- Lid of a flat, grease-filled gear case on a robot's wrist. 2,000 a year.
- Datum: the first gear's axis, x toward the tool.
- The case's rim is the belt round a Ø132 circle at (0, 0) and two Ø40 circles at (166, ±68). Its outer edge is rounded 4 mm.
- Seven M6 threads in the rim: (−50, 0), (−10, ±50), (66, ±56), (170, ±68).
- An idler gear at (61, 0) turns on a fixed pin that goes in through the closed lid. The pin is Ø30 where it passes and has a Ø58 head outside, held by three M6 screws on a Ø44 circle. At peak torque it pushes sideways on the lid with 1.5 kN.
- Grease goes in and comes out from this side, through M8 plugs near both ends of the case.
- The wrist swings in damp air, so weight counts.

The lid does more than close the case, since it also steadies the outer end of the idler's pin. That sets the thickness. In 8 mm of aluminium the pin's three M6 threads get 1.3 diameters of grip, and the two M8 plugs get one. The 1.5 kN passes from the pin's head into the lid by friction: three M6 screws at about 8 kN each hold 3 × 8 × 0.15 = 3.6 kN.

The outline follows the case's rim but stays 2 mm inside it, so that a rough casting edge never leaves the lid standing out past the case. The rim's flat ends 4 mm inside, though, so the lid's last 2 mm hang over the round with a gap of up to 0.5 mm, which a bead of flange sealant must fill. The pin passes through a 30.5 mm hole. Its 0.5 mm of play lets the inner bore position the pin before the head is screwed down. The plugs sit at (−20, 0) and (142, 0), one at each end of the gear train.

A flat plate needs no casting. It is laser-cut from 6061-T6, drilled and tapped in a jig, and painted.

The model, in build123d:

```python
"""Gear cover."""

import math
from typing import NamedTuple
from build123d import *

STOCK = 3  # on the machined faces of castings
PITCH = {4: 0.7, 5: 0.8, 6: 1, 8: 1.25, 10: 1.5, 12: 1.75, 16: 2, 20: 2.5, 24: 3}
TAP_DRILL = {4: 3.3, 5: 4.2, 6: 5, 8: 6.8, 10: 8.5, 12: 10.2, 16: 14, 20: 17.5, 24: 21}
CLEAR = {4: 4.5, 5: 5.5, 6: 6.6, 8: 9, 10: 11, 12: 13.5, 16: 17.5, 20: 22}
WAYS = {s + a: Vector(*(int(s + "1") * (a == b) for b in "XYZ")) for s in "+-" for a in "XYZ"}
CENTRE = ((0, 0),)


def point(axis, level, u=0, v=0):
    """A point at a level along an axis; u and v are the other two coordinates, in the order x, y, z."""
    return Vector({"X": (level, u, v), "Y": (u, level, v), "Z": (u, v, level)}[axis[-1]])


def seat(way, level, u=0, v=0):
    """A place whose z axis points the given way."""
    return Plane(point(way, level, u, v), x_dir=(0, 1, 0) if way[-1] == "X" else (1, 0, 0), z_dir=WAYS[way]).location


def polar(radius, angle, centre=(0, 0)):
    return centre[0] + radius * math.cos(math.radians(angle)), centre[1] + radius * math.sin(math.radians(angle))


def circle_of(count, d, first=0, centre=(0, 0)):
    return [polar(d / 2, first + 360 * k / count, centre) for k in range(count)]


def grid(us, vs):
    return [(u, v) for u in us for v in vs]


def joined_arcs(arcs):
    """A face on XY bounded by arcs (start, middle, end) and the straight lines between them."""
    edges = []
    for (a, middle, b), following in zip(arcs, arcs[1:] + arcs[:1]):
        if (b - a).length > 1e-6:
            edges.append(Edge.make_three_point_arc(a, middle, b))
        if (following[0] - b).length > 1e-6:
            edges.append(Edge.make_line(b, following[0]))
    return Face(Wire(edges))


def outline(corners):
    """A polygon of corners (u, v) or, rounded, (u, v, radius)."""
    spots, arcs = [Vector(*c[:2]) for c in corners], []
    for k, (corner, p) in enumerate(zip(corners, spots)):
        radius = corner[2] if len(corner) > 2 else 0
        a, b = (spots[k - 1] - p).normalized(), (spots[(k + 1) % len(spots)] - p).normalized()
        half = math.radians(a.get_angle(b)) / 2
        middle = p + (a + b).normalized() * (radius / math.sin(half) - radius) if radius else p
        arcs.append((p + a * (radius / math.tan(half)), middle, p + b * (radius / math.tan(half))))
    return joined_arcs(arcs)


def around(circles):
    """The outline of a belt laid anticlockwise round circles (u, v, radius); a negative radius is a hollow."""
    normals = [math.degrees(math.atan2(b[1] - a[1], b[0] - a[0]) - math.acos((a[2] - b[2]) / math.dist(a[:2], b[:2])))
               for a, b in zip(circles, circles[1:] + circles[:1])]
    arcs = []
    for k, (u, v, radius) in enumerate(circles):
        swing = (normals[k] - normals[k - 1]) % 360 - 360 * (radius < 0)
        arcs.append(tuple(Vector(polar(radius, normals[k - 1] + swing * t, (u, v))) for t in (0, 0.5, 1)))
    return joined_arcs(arcs)


def laid(axis, level, sketch):
    return Pos(point(axis, level)) * ({"X": Plane.YZ, "Y": Plane.XZ, "Z": Plane.XY}[axis[-1]] * sketch)


def pad(axis, start, end, sketch, edge=0, mode=Mode.ADD):
    """Extrudes a sketch between two levels; edge rounds both rims."""
    solid = extrude(laid(axis, start, sketch), end - start, dir=point(axis, 1), mode=Mode.PRIVATE).solid()
    if edge:
        solid = solid.fillet(edge, [e for e in solid.edges() if abs((e @ 1 - e @ 0).dot(point(axis, 1))) < 1e-6])
    add(solid, mode=mode)


def sleeve(d, start, end, bore=0, edge=0):
    """The profile of a plain ring or disc."""
    return [(bore / 2, start), (d / 2, start, edge), (d / 2, end, edge), (bore / 2, end)]


class Cut(NamedTuple):
    """A machined feature on the face that looks the given way: face, shoulder (round a spigot), bore, drill, ream, sink or tap."""
    kind: str
    way: str
    level: float
    d: float
    depth: float = STOCK
    at: tuple = CENTRE
    opening: float = 0  # the diameter already open in its floor, or that of the spigot
    fine: float = 0  # the pitch of a fine thread

    @property
    def pitch(self):
        return self.fine or PITCH[self.d]

    @property
    def tap_drill(self):
        return self.d - self.fine if self.fine else TAP_DRILL[self.d]


def machine(cuts):
    """Takes the machined features off the piece that is being built."""
    tools = []
    for c in cuts:
        r = c.d / 2
        if c.kind in ("face", "shoulder"):
            profile = sleeve(c.d + 1, 0, c.depth + 1, c.opening * (c.kind == "shoulder"))
        elif c.kind == "tap":
            core, floor = c.tap_drill / 2, -c.depth - 2 * c.pitch
            profile = [(0, 0), (r, 0), (r, -c.depth), (core, -c.depth), (core, floor), (0, floor - 0.6 * core)]
        elif c.kind == "bore":
            profile = [(0, 0), (r + 0.6, 0), (r, -0.6), (r, -c.depth), (0, -c.depth)]
        else:
            profile = sleeve(c.d, -c.depth, 0)
        tool = Solid.revolve(Plane.XZ * outline(profile), 360, Axis.Z)
        tools += [seat(c.way, c.level, *p) * tool for p in c.at]
    if tools:
        add(tools, mode=Mode.SUBTRACT)


def pierced(sketch, holes):
    """A sketch less round holes, given as (diameter, places)."""
    discs = [Face(Wire.make_circle(d / 2, Plane((*p, 0)))) for d, places in holes for p in places]
    return sketch.cut(*discs).faces()[0] if discs else sketch


BEVEL_AXIS = 122


def shifted(places, origin):
    return [(origin[0] + u, origin[1] + v) for u, v in places]


IDLER_AXIS = (BEVEL_AXIS / 2, 0)
CASE_SCREWS = [(-50, 0), (-10, 50), (-10, -50), (66, 56), (66, -56), (170, 68), (170, -68)]
IDLER_SCREWS = circle_of(3, 44)
GEAR_COVER = 8
COVER_PORTS = grid((-20, BEVEL_AXIS + 20), (0,))


def gear_case_outline(inset=0):
    return around([(0, 0, 66 - inset), (166, -68, 20 - inset), (166, 68, 20 - inset)])


GEAR_COVER_CUTS = [Cut("tap", "+Z", GEAR_COVER, 6, GEAR_COVER + 2, shifted(IDLER_SCREWS, IDLER_AXIS)), Cut("tap", "+Z", GEAR_COVER, 8, GEAR_COVER + 3, COVER_PORTS)]
thickness = GEAR_COVER
sketch = gear_case_outline(2)
holes = [(CLEAR[6], CASE_SCREWS), (30.5, [IDLER_AXIS])]
cuts = GEAR_COVER_CUTS

with BuildPart() as piece:
    pad("Z", 0, thickness, pierced(sketch, holes))
    machine(cuts)

result = piece.part
```
